- Locks the support of a rubber valve flap in a slot inside an iron flange. It must come out from above with a spanner, so that the flap can be changed.
- Datum: the top of the flange's rim, on the pin's vertical axis.
- The rim has a straight Rp 1/4 tapping that opens into the slot. The slot runs from 17.6 to 31.9 mm below the datum.
- The support, 14 mm high, fills the slot and has an 8 mm through hole. The 8 mm hole goes on in the flange to 41 mm below the datum.
- The slot is open to the pump: 5.9 bar must not leak past the pin.
- Flow drags the flap and support sideways with about 50 N.
- Wet with sewage to 60 °C; 1,000 needed a year.

One piece does two jobs: a taper thread seals and a plain shank locks. The shank is 7.9 mm in the 8 mm holes. It reaches 40 mm below the rim, so it passes through the support and enters the flange beneath by 8 mm. Held by its thread above and the hole below, 22 mm apart, it bends under 50 × 22 / 4 = 275 N mm, about 6 MPa. The holes set its size, not strength.

The R 1/4 thread tapers 1:16 and wedges in the straight tapping with sealant. The hexagon head starts 2 mm above the rim, because a head that landed first would stop the taper from sealing.

I turn it from 18 mm hexagon bar in 304 stainless, so the head needs no milling and the pin won't rust in. A 1 mm chamfer helps the tip find the lower hole.

The model, in FreeCAD:

```python
"""Flap pin."""

import math

import FreeCAD as App
import Part
from FreeCAD import Vector

PIPE_TAPER = 1 / 16
RP_025 = (13.16, 1.337, 0.64, 6)  # d, pitch, depth in pitches; taper: from the tip to full size
PIN_D = 7.9
PIN_L = 40
PIN_THREAD_L = 9.7
PIN_OUT = 2
PIN_HEAD = (18, 6)


def tapered(thread, tip, shoulder):
    """Half section, from the tip up, of a male pipe thread with its chamfer."""
    d, pitch, depth, taper = thread
    r, lead = d / 2, depth * pitch
    small = r - (taper - lead) * PIPE_TAPER / 2
    return [(small - lead, tip), (small, tip + lead), (r, tip + taper), (r, shoulder)]


def crown(across, height):
    """The chamfer on top of a hexagon, from the inside outward."""
    return [(0.48 * across, height), (0.6 * across, height - 0.12 * across * math.tan(math.radians(30)))]


def turned(section):
    """Solid of revolution about Z from a half section of (radius, z) points."""
    points = [Vector(r, 0, z) for r, z in section]
    face = Part.Face(Part.makePolygon(points + points[:1]))
    return face.revolve(Vector(0, 0, 0), Vector(0, 0, 1), 360)


def hexagon(across, height):
    inner, outer = crown(across, height)
    envelope = turned([(0, 0), (outer[0], 0), outer, inner, (0, height)])
    r = across / 2 / math.cos(math.radians(30))
    corners = [
        Vector(r * math.cos(math.radians(60 * i)), r * math.sin(math.radians(60 * i)), 0)
        for i in range(6)
    ]
    prism = Part.Face(Part.makePolygon(corners + corners[:1])).extrude(Vector(0, 0, height))
    return prism.common(envelope)


pin = PIN_D / 2
flap_pin = turned([
    (0, -PIN_L),
    (pin - 1, -PIN_L),
    (pin, 1 - PIN_L),
    (pin, -PIN_THREAD_L),
    *tapered(RP_025, -PIN_THREAD_L, PIN_OUT),
    (0, PIN_OUT),
]).fuse(hexagon(*PIN_HEAD).translated(Vector(0, 0, PIN_OUT))).removeSplitter()

result = flap_pin
Part.show(result)
```
